- Keeps a 4.4 kg battery pack from rattling in its holder, yet lets it slide out lengthwise for service.
- Seven places per robot, all with a 2 mm gap between pack and metal.
- Six lie inside two sheet straps, 25 mm wide, on the pack's sides (74 mm high) and top (92 mm wide). The pack's edges are rounded by 4 mm.
- The seventh lies on an upright lip at the pack's front end. Its flat face runs from 1.5 to 23.5 mm above the tray floor and is 92 mm wide.
- Braking at 1.9 m/s² pushes the pack with about 8 N.
- 700 a year; one part number is wanted.

One pad has to suit all seven places, so the smallest sets its size. The lip offers 22 mm of flat height and the straps 25 mm of width; a pad 18 mm wide fits both with a margin for sticking it on by hand. Its 50 mm length fits the pack's side and top between the rounded edges.

Self-adhesive foam of 3 mm goes into the 2 mm gap and is squeezed by a third. It therefore keeps pressing when pack or sheet is a few tenths off. Braking adds 8 N over 900 mm², under 0.01 MPa, so the pack hardly moves.

The pads are laser-cut from sheet, with corners rounded by 3 mm so that the sliding pack has no sharp corner to peel up.

CAD program (OpenSCAD, mm):

```openscad
// Battery pad.

$fn = 96;

BATTERY_PAD = [18, 50, 3];
r = 3;

// Rectangular pad from a to b along z, with rounded corners.
module pad(w, h, a, b, r) {
    translate([0, 0, a])
        linear_extrude(b - a)
            offset(r)
                square([w - 2 * r, h - 2 * r], center = true);
}

pad(BATTERY_PAD[0], BATTERY_PAD[1], 0, BATTERY_PAD[2], r);
```
